- Takes the pull of a robot's tether to its chassis, so that no plug is loaded.
- Datum: chassis plate's underside at z = 0, midline y = 0, x forward. The plate's top is at z = 2, with holes for M2.5 screws from below at (-126, ±19).
- Serial socket: its nose is 30.5 mm wide, from z = 10 to 18 and x = -139.4 to -133.5. The plug fills the space behind the nose.
- Circuit board: underside at z = 6, from x = -133 forward, on 4.2 mm posts at (-129.5, ±25.5).
- Mast: 5 mm thick, stands on the plate at (-136, 24), and leans forward and toward the midline from z = 16.
- Cables: one of 5 mm, one of 2 mm and two of 2.5 mm. They lie together only above z = 47, and lean 14 degrees aft from z = 40.
- Pull: 8 N aft, sideways or up at z = 58.
- Soft cable jackets rub on it.
- Two a year.

The socket is in the way of a plain post, so the anchor is an arch over its nose. The opening is 32 mm wide and reaches up to z = 19.5. The 2 mm sheet stands at x = -138.5 to -136.5, 0.9 mm ahead of the plug. Two feet run forward under the board, 2 mm below it, to tapped pads over the plate's holes.

A 7 mm post rises from the arch and bends 14 degrees aft at z = 40 to follow the cables. Two necks, 5 mm wide, hold cable ties so that a pull cannot strip them off the end.

With 8 N aft, the post's root sees 8 N × 33.5 mm / 4.7 mm³ = 57 MPa and the two heels about 8 N × 54 mm / 6 mm³ = 72 MPa. Stainless 304 yields at 215 MPa. The part is one laser-cut blank, folded at heels and knee, then tumbled so that no edge cuts a jacket, and blackened.

The model, in build123d:

```python
"""Tether anchor."""

from functools import cache
from build123d import *

RIGHT, LEFT = -1, 1
SIDES = (RIGHT, LEFT)
BELLY_T = 2
ANCHOR_X, ANCHOR_T, ANCHOR_R, ANCHOR_CORNER = -138.5, 2, 2, 0.4
ARCH_W, ARCH_TOP, ARCH_BAR, ARCH_LEG, ARCH_FILLET = 41, 24.5, 5, 4.5, 1.5
HEEL_X, HEEL_Z = ANCHOR_X + ANCHOR_T + ANCHOR_R, BELLY_T + ANCHOR_T + ANCHOR_R
PAD_L, PAD_W, ANCHOR_SCREW_X, ANCHOR_SCREW_Y = 10, 7, -126, 19
ANCHOR_HOLES = [(ANCHOR_SCREW_X, s * ANCHOR_SCREW_Y) for s in SIDES]
POST_W, POST_KNEE, POST_LEAN, POST_L, NECK_W, NECK_L = 7, 40, 14, 22, 5, 3.4
POST = Pos(ANCHOR_X - ANCHOR_R, 0, POST_KNEE) * Rot(0, -POST_LEAN, 0) * Pos(ANCHOR_R, 0, 0)
TETHER_TIE_Z = (12, 18)


def anchor_foot():
    """The left foot from its heel forward, with the pad for its screw."""
    with BuildSketch(Plane.XY, mode=Mode.PRIVATE) as foot:
        with Locations((HEEL_X, ARCH_W / 2)):
            Rectangle(ANCHOR_SCREW_X - HEEL_X, ARCH_LEG, align=(Align.MIN, Align.MAX))
        with Locations((ANCHOR_SCREW_X, ANCHOR_SCREW_Y)):
            SlotOverall(PAD_L, PAD_W)
    return foot.sketch


def anchor_arch():
    """From the heels to the post's knee, as width and height."""
    with BuildSketch(Plane.XY, mode=Mode.PRIVATE) as arch:
        with Locations((0, HEEL_Z)):
            Rectangle(ARCH_W, ARCH_TOP - HEEL_Z, align=(Align.CENTER, Align.MIN))
            fillet(arch.vertices().group_by(Axis.Y)[-1], ARCH_BAR)
            Rectangle(POST_W, POST_KNEE - HEEL_Z, align=(Align.CENTER, Align.MIN))
            RectangleRounded(ARCH_W - 2 * ARCH_LEG, 2 * (ARCH_TOP - ARCH_BAR - HEEL_Z), ARCH_FILLET, mode=Mode.SUBTRACT)
        fillet(arch.vertices().group_by(Axis.Y)[-2].filter_by_position(Axis.X, -POST_W, POST_W), ARCH_FILLET)
    return arch.sketch


def anchor_top():
    """The post above its knee, with a neck for each tie, so that a pull cannot strip them off."""
    with BuildSketch(Plane.XY, mode=Mode.PRIVATE) as top:
        Rectangle(POST_W, POST_L, align=(Align.CENTER, Align.MIN))
        with Locations(*[(s * POST_W / 2, z) for s in SIDES for z in TETHER_TIE_Z]):
            Rectangle(POST_W - NECK_W, NECK_L, mode=Mode.SUBTRACT)
        fillet(top.vertices().sort_by(Axis.Y)[2:], ANCHOR_CORNER)
    return top.sketch


@cache
def make_tether_anchor():
    """The tether's strain relief: it takes the cables' pull to the belly plate ahead of their plugs"""
    with BuildPart() as anchor:
        with BuildSketch(Plane.YZ.offset(ANCHOR_X)):
            add(anchor_arch())
        extrude(amount=ANCHOR_T)
        ends = anchor.faces().filter_by(Axis.Z).group_by(Axis.Z)
        revolve(ends[0], Axis((HEEL_X, 0, HEEL_Z), (0, -1, 0)), 90)
        revolve(ends[-1], Axis((ANCHOR_X - ANCHOR_R, 0, POST_KNEE), (0, -1, 0)), POST_LEAN)
        with BuildSketch(Plane.XY.offset(BELLY_T)):
            add(anchor_foot())
            mirror(about=Plane.XZ)
        extrude(amount=ANCHOR_T, dir=UP)
        with BuildSketch(Plane(POST * Plane.YZ.location)):
            add(anchor_top())
        extrude(amount=ANCHOR_T)
        with Locations(*ANCHOR_HOLES):
            Hole(2.5 / 2)  # M2.5
    return anchor.part


UP = (0, 0, 1)

result = make_tether_anchor()
```
